- Guides the steel armature of a breaker's short-circuit magnet inside its coil, and stops it at rest.
- Datum: the plane where the fixed pole seats on the yoke's front leg, on the coil's axis. All distances run to the rear.
- Fixed pole: 6.34 mm in diameter, from 0 to 5 mm; the part must grip it.
- Armature: 5.7 mm in diameter, 13.1 mm long. At rest its back stands at 20.8 mm; it moves 2.7 mm forward and must never jam. A spring returns it with 0.5 N.
- Coil: 8.2 mm inside diameter.
- The yoke's rear leg has an 8.2 mm hole and its outer face at 18.8 mm.
- A housing rib stands at 21.85 mm.
- The coil warms at 16 A, and an arc may burn nearby.
- Quantity: 30,000 a year.

Between a 5.7 mm armature and an 8.2 mm coil only 1.25 mm is left on each side for wall and play. A non-magnetic moulding fits there and keeps the steel centred. PBT-GF30 stays stable when warm and takes up little moisture, so the bore doesn't tighten on the armature. The grade is flame retardant.

The tube is closed at the rear by a floor 1 mm thick, on which the armature rests. Its bore widens from 5.96 mm there to 6.34 mm at the open end. This is the draft that the mould's core needs. It leaves at least 0.26 mm of play on the armature's diameter and still grips the pole over 4.8 of its 5 mm.

Outside, the tube narrows from 8.12 to 7.78 mm toward the open end and so slides through yoke and coil. The wall is thinnest there, at 0.72 mm, where the pole supports it. A 9.2 mm collar meets the yoke's rear leg and sets the depth. For this the tube is 18.6 mm long from the collar on, and its open end stops 0.2 mm short of the front leg. A tube of the full 18.8 mm meets both legs at the same time; a yoke bent 0.1 mm short then holds the collar off its leg, and can use up the 0.05 mm before the housing rib. With the gap, such a yoke still leaves 0.1 mm free at the open end.

The part in build123d (millimetres):

```python
"""Coil tube, drawn along Z, which points forward. The brief's datum lies at Z = -5.2, and its distances run toward -Z."""

from math import radians, sin, tan
from build123d import *

YOKE_T = 1.2
YOKE_V = (-24, -4)
TUBE_D, TUBE_BORE, TUBE_COLLAR, TUBE_END = 8.2, 6.3, 9.2, -27
STRIKER_BACK = -26
TUBE_GAP = 0.2  # before the yoke's front leg, so that the collar sets the depth


def bent_line(corners, close=False):
    """Lines through (point, radius) corners, each corner rounded by its own radius."""
    points, stops = [Vector(p) for p, _ in corners], []
    for k, (point, (_, radius)) in enumerate(zip(points, corners)):
        if radius:
            back, on = (points[k - 1] - point).normalized(), (points[(k + 1) % len(points)] - point).normalized()
            half = radians(back.get_angle(on)) / 2
            crown = point + (back + on).normalized() * (radius / sin(half) - radius)
            stops.append([point + back * (radius / tan(half)), crown, point + on * (radius / tan(half))])
        else:
            stops.append([point])
    with BuildLine() as line:
        for stop, following in zip(stops, stops[1:] + stops[:close]):
            if len(stop) == 3:
                ThreePointArc(*stop)
            if (following[0] - stop[-1]).length > 1e-6:
                Line(stop[-1], following[0])
    return line.wire()


def outline(*corners):
    """A polygon; a third number rounds that corner."""
    edge = bent_line([(c[:2], c[2] if len(c) > 2 else 0) for c in corners], close=True)
    with BuildSketch() as sketch:
        make_face(edge.edges())
    return sketch.sketch


def turn(*profile):
    """Revolves (radius, z) corners about Z."""
    revolve(Plane.XZ * outline(*profile), Axis.Z)


r, bore, end = TUBE_D / 2, TUBE_BORE / 2, YOKE_V[1] - YOKE_T - TUBE_GAP
with BuildPart() as piece:
    turn((0, TUBE_END), (TUBE_COLLAR / 2 - 0.1, TUBE_END, 0.3), (TUBE_COLLAR / 2, YOKE_V[0]), (r - 0.04, YOKE_V[0]), (r - 0.21, end), (bore + 0.02, end),
         (bore - 0.17, STRIKER_BACK), (0, STRIKER_BACK))

result = piece.part
```
